This pinion takes the drive from a small motor into a quiet actuator gearbox. It is fixed on a hardened shaft end, ground to 2.52 mm diameter and 5 mm long, and meshes at 3:1 with a 36-tooth acetal wheel on 12 mm centres. The wheel has module 0.5, 20° pressure angle, −0.35 profile shift and 4.5 mm width, and starts 0.3 mm from the inner end of the shaft's seat.

When the motor is mounted, the pinion has to pass through a 13 mm hole. It turns at up to 5,600 rpm with 0.05 N m, or 0.075 N m when the control trips, in grease, for ten years of short runs. 20,000 are needed each year.

Against an acetal wheel the tooth force is only 0.05/0.003 = 17 N, so hardened steel would be wasted. Brass C360 turns and hobs quickly: the blank is turned, reamed and parted from bar, then the teeth are hobbed true to the bore.

The ratio gives 12 teeth. They are shifted outward by 0.35, since 12 teeth at 20° would be undercut below about 0.30. That makes the pinion 7.35 mm over its tips, well inside the 13 mm hole. It is 5 mm wide and covers the wheel's whole face.

The bore is 2.5 mm, a 0.02 mm press fit with a chamfer at one end to start it. Even 50 MPa of grip at friction 0.1 holds 50 × 0.1 × π × 2.5² × 5/2 = 245 N mm, against 75 at the trip. Below the roots 1.3 mm of brass remains.

CAD program (CadQuery, mm):

```python
"""Motor pinion."""

import math
import cadquery as cq


def polar(radius, angle):
    return radius * math.cos(math.radians(angle)), radius * math.sin(math.radians(angle))


LEAD_IN = 0.3
PINION_TEETH = 12
SHIFT = 0.35
BACKLASH = 0.05
PRESSURE_ANGLE = 20
MODULES = (0.5, 0.6, 0.7)
PINION_WIDTH = 5
PINION_BORE = 2.5


def gear_outline(module, teeth):
    """Involute teeth with round roots, one of them on +X. Pinions are shifted out."""
    pitch, alpha = module * teeth / 2, math.radians(PRESSURE_ANGLE)
    base, tip, root = pitch * math.cos(alpha), pitch + module * (1 + SHIFT), pitch - module * (1.25 - SHIFT)

    def half_angle(r):
        a = math.acos(base / r)
        thick = module * (math.pi / 2 + 2 * SHIFT * math.tan(alpha)) - BACKLASH
        return math.degrees(thick / (2 * pitch) + math.tan(alpha) - alpha - math.tan(a) + a)

    middle, step = base + 0.4 * (tip - base), 360 / teeth
    outline = cq.Workplane("XY").moveTo(*polar(base, -half_angle(base)))
    for turn in (k * step for k in range(teeth)):
        outline = (
            outline
            .threePointArc(polar(middle, turn - half_angle(middle)), polar(tip, turn - half_angle(tip)))
            .threePointArc(polar(tip, turn), polar(tip, turn + half_angle(tip)))
            .threePointArc(polar(middle, turn + half_angle(middle)), polar(base, turn + half_angle(base)))
            .threePointArc(polar(root, turn + step / 2), polar(base, turn + step - half_angle(base)))
        )
    return outline.close()


result = (
    gear_outline(MODULES[0], PINION_TEETH)
    .extrude(PINION_WIDTH)
    .cut(cq.Workplane("XY").circle(PINION_BORE / 2).extrude(PINION_WIDTH))
    # Lead-in at the mouth of the bore
    .faces("<Z")
    .edges(cq.selectors.NearestToPointSelector((0, 0, 0)))
    .chamfer(LEAD_IN)
)
```
